After a tile has been scored, this piece presses it down on both sides of the score, so that it cracks over a ridge below. It hangs from a coiled pin, 5 mm in diameter, in an 8 mm wide slot in the cutter's head, and must swing freely enough to hang plumb. At the moment of snapping the pin is 54 mm above the tile. Two rails pass overhead with 35 mm between them, their undersides 44.5 mm above a 10 mm tile, and the head must still lift clear after the cut. Soft strips under the tile reach from 6.5 to 31.5 mm either side of the score. The load is 800 N in normal work and 1,300 N at worst. Wet dust is usual. Plan for 30,000 a year.

The load has to go from one pin to two places astride the score, which makes an arch on a link. Die-cast A380 gives that shape in one shot, with only the eye to drill.

The arch is 52 mm wide. Its soles slope up toward the middle, so it touches the tile near its outer edges, about 25 mm from the score and above the soft strips. That gives the tile the longest bending arm the width allows. The arch is only 25 mm high in the middle and curves down to thin ends, which leaves nearly 30 mm of lift before it meets the rails.

The link is 7 mm thick, to hang loosely in the 8 mm slot, and its 5.4 mm eye turns freely on the pin. At 1,300 N the eye bears 1,300 / (5 x 7) = 37 MPa. Both faces are recessed 6 mm inside a 2.8 mm rim to keep the section even.

The model, in CadQuery:

```python
"""Breaker."""

import math
import cadquery as cq

DRAFT = 3
WALL = 2.8
EYE_D = 5.4
BREAKER_W, BREAKER_T, BREAKER_DROP, BREAKER_H, RECESS_DEPTH = 52, 17, 54, 25, 6
ARCH_R = 11
ARCH_FOOT = 5
ARCH_H = 14
LINK_W = 12
LINK_T = 7


def arc_radius(half_chord, rise):
    return (half_chord**2 + rise**2) / (2 * rise)


def breaker_casting():
    sole, tip = -BREAKER_DROP, BREAKER_W / 2
    wings = (
        cq.Sketch()
        .arc((tip, sole + 3), (0, sole + BREAKER_H), (-tip, sole + 3))
        .segment((-tip, sole + 3), (-tip, sole))
        .segment((-tip, sole), (-ARCH_R, sole + ARCH_FOOT))
        .arc((-ARCH_R, sole + ARCH_FOOT), (0, sole + ARCH_H), (ARCH_R, sole + ARCH_FOOT))
        .segment((ARCH_R, sole + ARCH_FOOT), (tip, sole))
        .segment((tip, sole), (tip, sole + 3))
        .assemble()
        .vertices()
        .fillet(1)
        .reset()
    )

    # the recess leaves a wall of even width: two arcs joined by the raised sole lines
    run = math.hypot(tip - ARCH_R, ARCH_FOOT)
    ux, uy = (tip - ARCH_R) / run, -ARCH_FOOT / run
    px, py = tip - WALL * uy, sole + WALL * ux

    def sole_corner(radius, centre_y):
        dy = py - centre_y
        b = px * ux + dy * uy
        t = -b + math.sqrt(b**2 - (px**2 + dy**2 - radius**2))
        return px + t * ux, py + t * uy

    top_r = arc_radius(tip, BREAKER_H - 3)
    arch_r = arc_radius(ARCH_R, ARCH_H - ARCH_FOOT)
    ox, oy = sole_corner(top_r - WALL, sole + BREAKER_H - top_r)
    ix, iy = sole_corner(arch_r + WALL, sole + ARCH_H - arch_r)
    recess = (
        cq.Sketch()
        .arc((ox, oy), (0, sole + BREAKER_H - WALL), (-ox, oy))
        .segment((-ox, oy), (-ix, iy))
        .arc((-ix, iy), (0, sole + ARCH_H + WALL), (ix, iy))
        .segment((ix, iy), (ox, oy))
        .assemble()
        .vertices()
        .fillet(0.8)
        .reset()
    )

    link_h = LINK_W - sole - BREAKER_H + 3
    link = (
        cq.Workplane("YZ")
        .center(0, LINK_W - link_h / 2)
        .rect(LINK_T, link_h)
        .extrude(BREAKER_T / 2, taper=2)
    )
    side = (
        cq.Workplane("XZ")
        .polyline([
            (LINK_W / 2, 0),
            (0, 0),
            (0, sole - 1),
            (BREAKER_T, sole - 1),
            (BREAKER_T, sole + BREAKER_H),
            (LINK_W / 2, sole + BREAKER_H + 6),
        ])
        .close()
        .extrude(BREAKER_W, both=True)
        .union(cq.Workplane("XZ").circle(LINK_W / 2).extrude(BREAKER_W, both=True))
    )
    pocket = (
        cq.Workplane("YZ")
        .workplane(offset=BREAKER_T / 2)
        .placeSketch(recess)
        .extrude(-RECESS_DEPTH, taper=DRAFT)
    )
    return (
        cq.Workplane("YZ")
        .placeSketch(wings)
        .extrude(BREAKER_T / 2, taper=2)
        .union(link)
        .intersect(side)
        .cut(pocket)
        .mirror("YZ", union=True)
    )


eye = cq.Workplane("XZ").circle(EYE_D / 2).extrude(LINK_W / 2, both=True)

result = breaker_casting().cut(eye)
```
